Three finger wheels of a gripper, each with 40 teeth of module 0.8 and 20° pressure angle, stand 24.4 mm from a central gearhead shaft, 120° apart, and this gear drives them all. It sits on the 8 mm shaft against a shoulder at z = 0, driven by a 2 × 2 × 8 mm key sunk 1.2 mm, and a retaining ring holds it at z = 10. The wheels' teeth lie between z = 0.5 and 5.5; at assembly all three wheels come down together from above, past this gear's upper end. Peak torque is 4.0 N m, and one wheel alone may take 292 N at the teeth. The room is greased and closed; 400 gears a year.

Centre distance fixes the tooth count: 2 × 24.4 / 0.8 − 40 = 21. That divides by three, so the wheels all mesh in the same phase.

With 292 N on a 5 mm face, tooth bending is 292 / (5 × 0.8 × 0.33) = 221 MPa. Case-hardened 16MnCr5 suits that and resists wear. The blank is turned and broached, the teeth are hobbed, and the bore is ground after hardening.

- The teeth are 6 mm wide and overlap the wheels by 0.5 mm at each end.
- Their upper ends are chamfered, 1 mm in radius by 0.6 mm in height, so that the descending wheels find the gaps.
- The hub above them is 13 mm across. The wheels' tips pass 7.6 mm from the axis, so they clear it by 1.1 mm.
- Over the keyway 2.4 mm remain below the tooth roots.

CAD program (CadQuery, mm):

```python
"""Pinion."""

from math import acos, cos, degrees, pi, radians, sin, tan
import cadquery as cq

LEAD_IN = 0.3
MODULE, PRESSURE_ANGLE, BACKLASH = 0.8, 20, 0.03
PINION_TEETH = 21
PINION_W, PINION_L, PINION_HUB_D = 6, 10, 13
HUB_ROOT_R = 0.6
TOOTH_LEAD_R, TOOTH_LEAD_H = 1, 0.6  # on the ends of the teeth that slide into mesh
PINION_KEY = (2, 8, 1.2, 1)
GEAR_PLAY = 0.02
OUTPUT_D = 8


def polar(r, angle):
    return r * cos(radians(angle)), r * sin(radians(angle))


def gear_outline(teeth):
    """Involute teeth, the first one on +x."""
    pitch_r = MODULE * teeth / 2
    base_r, tip_r, root_r = pitch_r * cos(radians(PRESSURE_ANGLE)), pitch_r + MODULE, pitch_r - 1.25 * MODULE

    def involute(r):
        angle = acos(min(base_r / r, 1))
        return tan(angle) - angle

    def half_tooth(r):
        return degrees((pi * MODULE / 2 - BACKLASH) / (2 * pitch_r) + involute(pitch_r) - involute(r))

    start_r = max(base_r, root_r)
    radii = [start_r + (tip_r - start_r) * (k / 5) ** 1.5 for k in range(6)]
    pitch = 360 / teeth
    outline = cq.Workplane("XY").moveTo(*polar(root_r, -half_tooth(root_r)))
    for middle in (k * pitch for k in range(teeth)):
        rising = [polar(r, middle - half_tooth(r)) for r in radii]
        falling = [polar(r, middle + half_tooth(r)) for r in reversed(radii)]
        outline = (
            outline.lineTo(*rising[0])
            .spline(rising[1:], includeCurrent=True)
            .threePointArc(polar(tip_r, middle), falling[0])
            .spline(falling[1:], includeCurrent=True)
            .lineTo(*polar(root_r, middle + half_tooth(root_r)))
            .threePointArc(polar(root_r, middle + pitch / 2), polar(root_r, middle + pitch - half_tooth(root_r)))
        )
    return outline.close()


def keyway(key, shaft_d, length):
    return cq.Workplane("XY").box(shaft_d / 2 + key[3], key[0], length, centered=(False, True, False))


PINION_BORE = OUTPUT_D + GEAR_PLAY


def gear_hub(d, width, length):
    """From the hub's end down to the face of the teeth."""
    return (
        cq.Workplane("XZ")
        .moveTo(0, width)
        .lineTo(0, length)
        .lineTo(d / 2, length)
        .lineTo(d / 2, width + HUB_ROOT_R)
        .tangentArcPoint((HUB_ROOT_R, -HUB_ROOT_R))
        .close()
        .revolve(360, (0, 0), (0, 1))
    )


def tooth_lead(teeth, face, inward):
    """The chamfer on one end of the teeth, from that face out to the tips."""
    tip = MODULE * (teeth + 2) / 2
    return (
        cq.Workplane("XZ")
        .polyline([
            (tip - TOOTH_LEAD_R, face),
            (tip + TOOTH_LEAD_R, face + 2 * inward * TOOTH_LEAD_H),
            (tip + TOOTH_LEAD_R, face),
        ])
        .close()
        .revolve(360, (0, 0), (0, 1))
    )


result = (
    gear_outline(PINION_TEETH)
    .extrude(PINION_W)
    .cut(tooth_lead(PINION_TEETH, PINION_W, -1))
    .union(gear_hub(PINION_HUB_D, PINION_W, PINION_L))
    .faces(">Z")
    .workplane()
    .hole(PINION_BORE)
    .faces("<Z")
    .edges(cq.selectors.RadiusNthSelector(0))
    .chamfer(LEAD_IN)
    .cut(keyway(PINION_KEY, OUTPUT_D, PINION_L))
)
```
